This piece holds and cools the motor of a magnetically driven spray pump that hangs under a drone, in the rotors' wash and in chemical mist at up to 40 °C. From its joint with the pump outward, a locating ring 39.9 mm across enters 2.6 mm, a 35 mm magnet cup spins freely behind it, and the 40 mm motor, itself sealed, lies between 27.5 and 53 mm, held from its far end by two M3 on a 25 mm circle with its cable leaving on the axis; the pump has a flange 58 mm square with four M4 on a 46 mm square. The motor gives off 24 W and should not run more than about 30 K above the air; 40,000 a year.

Heat and alignment both ask for metal close round the motor, so this is an A380 die casting. One 40.05 mm bore, cut in a single pass, takes both the motor and the pump's locating ring, which puts the two magnet sets on one axis. Heat paste fills the small gap round the motor.

Twelve ribs stand on the outside, along the draw. With them about 0.0165 m² meets the air, end wall and flange included, so 24 W at 30 K asks for some 48 W/m²K. The wash should give that; I will measure it.

The wall is about 3 mm at the flange and 2 at the end, from the draft. The flange matches the pump's 58 mm square and is 3 mm thick. The ribs end at 28 mm radius, and none points at a corner, which leaves room for the heads of the M4 screws there. The end wall, 2.5 mm, has the motor's two screw holes and a 10 mm cable hole.

The part in FreeCAD (millimetres):

```python
"""Pump housing. It is to shed the motor's 24 W into the rotors' wash with a rise of 30 K.
z runs outward along the pump's axis; the joint with the pump is at z = 86.5."""

import math
import FreeCAD as App
import Part
from FreeCAD import Vector

CLEAR = {3: 3.4, 4: 4.5, 5: 5.5, 6: 6.6, 8: 8.4}
VOLUTE_X = 84
PUMP_END = 142
Z = Vector(0, 0, 1)


def tan(angle):
    return math.tan(math.radians(angle))


def polar(r, angle):
    return r * math.cos(math.radians(angle)), r * math.sin(math.radians(angle))


def circle_of(r, count, start=0):
    return [polar(r, start + 360 * k / count) for k in range(count)]


def corners(u, v, centre=(0, 0)):
    return [(centre[0] + a * u, centre[1] + b * v) for a, b in ((-1, -1), (1, -1), (1, 1), (-1, 1))]


def rect(u0, u1, v0, v1, z, r=0):
    """A rectangle with rounded corners, at height z."""
    if not r:
        points = [Vector(u0, v0, z), Vector(u1, v0, z), Vector(u1, v1, z), Vector(u0, v1, z)]
        return Part.makePolygon(points + points[:1])
    centres = [(u0 + r, v0 + r), (u1 - r, v0 + r), (u1 - r, v1 - r), (u0 + r, v1 - r)]
    arcs = [Part.makeCircle(r, Vector(x, y, z), Z, a, a + 90)
            for (x, y), a in zip(centres, (180, 270, 0, 90))]
    edges = []
    for arc, following in zip(arcs, arcs[1:] + arcs[:1]):
        edges += [arc, Part.makeLine(arc.Vertexes[-1].Point, following.Vertexes[0].Point)]
    return Part.Wire(edges)


def pad(u0, u1, v0, v1, start, end, draft, r=0):
    """A rectangular block from one height to another; it narrows by the draft on the way."""
    inset = (end - start) * tan(draft)
    near = rect(u0, u1, v0, v1, start, r)
    far = rect(u0 + inset, u1 - inset, v0 + inset, v1 - inset, end, r - inset if r else 0)
    return Part.makeLoft([near, far], True, True)


def posts(places, d, start, end):
    """Round holes, d across."""
    return [Part.makeCylinder(d / 2, end - start, Vector(x, y, start)) for x, y in places]


def post(d, start, end, draft):
    """A round boss or core, d across at its start."""
    height = end - start
    return Part.makeCone(d / 2, d / 2 - height * tan(draft), height, Vector(0, 0, start))


PUMP_BOLTS = corners(23, 23)
PUMP_FLANGE = 29
CAN_T = 2.5
MOTOR_SEAT = 40.05
SMALL_MOTOR_SCREWS = circle_of(12.5, 2)


def motor_bore(mouth, floor, machined):
    """A small motor's seat, cored or bored. The motor goes in with heat paste."""
    r = MOTOR_SEAT / 2
    if machined:
        lead_in = Part.makeCone(r + 0.8, r, 0.8, Vector(0, 0, mouth))
        seat = Part.makeCylinder(r, floor - mouth - 0.8, Vector(0, 0, mouth + 0.8))
        return lead_in.fuse(seat)
    return post(MOTOR_SEAT - 0.6, mouth, floor, 1.3)


machined = True

start = VOLUTE_X + CAN_T
flange = pad(-PUMP_FLANGE, PUMP_FLANGE, -PUMP_FLANGE, PUMP_FLANGE, start, start + 3, 2, 4)
body = post(46.4, start, PUMP_END, 1)
fin = pad(20, 28, -1.6, 1.6, start + 3, PUMP_END - 6, 1)
fins = [fin.rotated(Vector(0, 0, 0), Z, 360 * k / 12) for k in range(12)]
part = flange.multiFuse([body] + fins).removeSplitter()

part = part.cut(motor_bore(start, PUMP_END - 2.5, machined))
for places, d in ((PUMP_BOLTS, CLEAR[4]), (SMALL_MOTOR_SCREWS, CLEAR[3]), ([(0, 0)], 10)):
    part = part.cut(posts(places, d, start, PUMP_END))

result = part.removeSplitter()
Part.show(result)
```
